A light wall ornament, a chain of flat hands, hangs from a picture nail or push pin. This part is the loop that goes over the pin and carries the chain.

- It must pass a pin head up to 12 mm across, with the chain attached.
- The chain is attached by one bought wire ring, 8 mm outside diameter, 1 mm wire, which can be twisted open and shut. It hangs at the loop's lowest point, in a plane square to the loop's faces.
- The same wire ring also encloses 1.5 mm of the first hand, which is 3 mm thick. At least 0.5 mm must stay free between hand and loop.
- Load: 0.15 N all the time, and an occasional 5 N pull straight down.
- Dry, heated rooms.
- 500 a year.

The wire ring sets the limit here. If the loop is 3 mm thick like the hand, the wire has 2 × √(3² − 1.5²) = 5.2 mm clear between its bearing points. The hand takes 1.5 mm and the free gap 0.5 mm, so the band may be 3.2 mm wide at most. I make it 2.75 mm, which leaves 0.95 mm free. The wire goes round the band, so the band needs no hole to weaken it.

The bore is 15.5 mm. The curved wire takes up 1.4 mm of it, and the remaining 14.1 mm passes a 12 mm head. The outside is then 21 mm.

At 5 N the band bends with about 5 × 9.1 / π = 14.5 N·mm, or 4 MPa. Solid wood would take part of that across its grain, so I choose birch plywood, with grain both ways. It is laser cut, which needs no tooling for 500 a year, and left bare.

CAD program (FreeCAD, mm):

```python
"""Hanging ring."""

import FreeCAD as App
import Part
from FreeCAD import Vector

PLY = 3  # birch plywood
HANGER_OD = 21
HANGER_ID = 15.5

ring = Part.makeCylinder(HANGER_OD / 2, PLY).cut(
    Part.makeCylinder(HANGER_ID / 2, PLY)
)

result = ring
Part.show(result)
```
